- One of two lengthwise beams in the middle box of an electric chassis, one on each side of the battery.
- It fits between end plates 1234 apart, and reaches from the floor to the deck, 145 higher. Plates and floor are joined to it for good.
- Datum: mid-length, top edge, and the face toward the battery. That face must stay flat.
- Deck and rack screws, M6, come down 24 outboard of that face at x -530, -420, -100, 130 and 530, at the same x on both sides of the vehicle.
- Cross-beams are held by M8 screws at x ±110 and ±330, 15 below the top. Pipe clips with 6.5 pegs sit at x ±160 and ±400, 45 below.
- Cable bundles up to 80 x 60 cross at x 0 and ±500, 73 below the top.
- Bending: 1.17 kN m at mid-length, laden and standing; allow double for bumps.
- 120 a year.

An angle folded from 4 mm S235 does both jobs: its web carries the bending, and its 38 mm flange, turned away from the battery, takes the deck's screws.

The weakest place is the cable way at mid-length, 90 x 70 in the 145 web. There the rail alone has a section modulus of about 14 300 mm³, so 1.17 kN m gives 82 MPa, and a doubled load 164, below the steel's 235. The floor welded to it helps further.

Left and right rails face opposite ways, which would make two different pieces. I put the nut holes at the asked x and at their mirror images, eight in all, so that one piece serves both sides.

The holes for the cross-beams end 2.5 mm from the bend. Cut beforehand they would be pulled out of round, so they are drilled after folding.

The model, in OpenSCAD:

```openscad
/* Inner rail. An angle from end plate to end plate; the same piece serves both sides. Mid-length is x = 0 and the web's face toward the battery is y = 0; z counts from the road, so the top edge is z = 378. */

$fn = 96;

BELLY_Z = 230;
TRAY_TOP = 378;
TRAY_T = 3;
JOINT_X = 625;
FLOOR_Z = BELLY_Z + TRAY_T;
// inner rails
RAIL_Y = 246;
RAIL_T = 4;
RAIL_FLANGE = 38;
// cable ways: width, height, radius
RAIL_PORTS = [-500, 0, 500];
RAIL_PORT = [90, 70, 20];
RAIL_PORT_Z = 305;
CHASE_Z = [328, 338];
CLIP_X = [-400, -160, 160, 400];
PEG_D = 6.5;
CLIP_Z = (CHASE_Z[0] + CHASE_Z[1]) / 2;
DECK_BEARERS = [-330, -110, 110, 330];
CENTRE_BULKHEAD_T = 8;
BASE_RAIL_Y = 270;
RAIL_SCREWS = [-530, 530];
BASE_SCREWS = [-420, -100, 130];
PROFILE = 30;
CLEARANCE_M8 = 9;
CLINCH_M6 = 8.7;  // holes for self-clinching nuts

half = JOINT_X - CENTRE_BULKHEAD_T;
eps = 0.01;

function arc(c, r, from, to, n = $fn / 4) =
    [for (i = [0:n]) let (a = from + (to - from) * i / n) c + r * [cos(a), sin(a)]];

// The section of a bent sheet: flange along the top, web down to the floor, inside radius r.
module folded(t, r) {
    bend = [r + t, TRAY_TOP - r - t];
    polygon(concat(
        [[RAIL_FLANGE, TRAY_TOP]],
        arc(bend, r + t, 90, 180),
        [[0, FLOOR_Z], [t, FLOOR_Z]],
        arc(bend, r, 180, 90),
        [[RAIL_FLANGE, TRAY_TOP - t]]
    ));
}

module port() {
    r = RAIL_PORT[2];
    translate([0, RAIL_T + eps, 0])
        rotate([90, 0, 0])
            linear_extrude(RAIL_T + 2 * eps)
                offset(r)
                    square([RAIL_PORT[0] - 2 * r, RAIL_PORT[1] - 2 * r], center = true);
}

module web_holes(xs, z, d) {
    for (x = xs)
        translate([x, -eps, z])
            rotate([-90, 0, 0])
                cylinder(d = d, h = RAIL_T + 2 * eps);
}

module flange_holes(xs, d) {
    for (x = xs)
        translate([x, BASE_RAIL_Y - RAIL_Y, TRAY_TOP - RAIL_T - eps])
            cylinder(d = d, h = RAIL_T + 2 * eps);
}

difference() {
    translate([-half, 0, 0])
        rotate([90, 0, 90])
            linear_extrude(2 * half)
                folded(RAIL_T, RAIL_T);

    for (x = RAIL_PORTS)
        translate([x, 0, RAIL_PORT_Z])
            port();

    flange_holes(concat(RAIL_SCREWS, BASE_SCREWS, -BASE_SCREWS), CLINCH_M6);
    web_holes(DECK_BEARERS, TRAY_TOP - PROFILE / 2, CLEARANCE_M8);
    web_holes(CLIP_X, CLIP_Z, PEG_D);
}
```
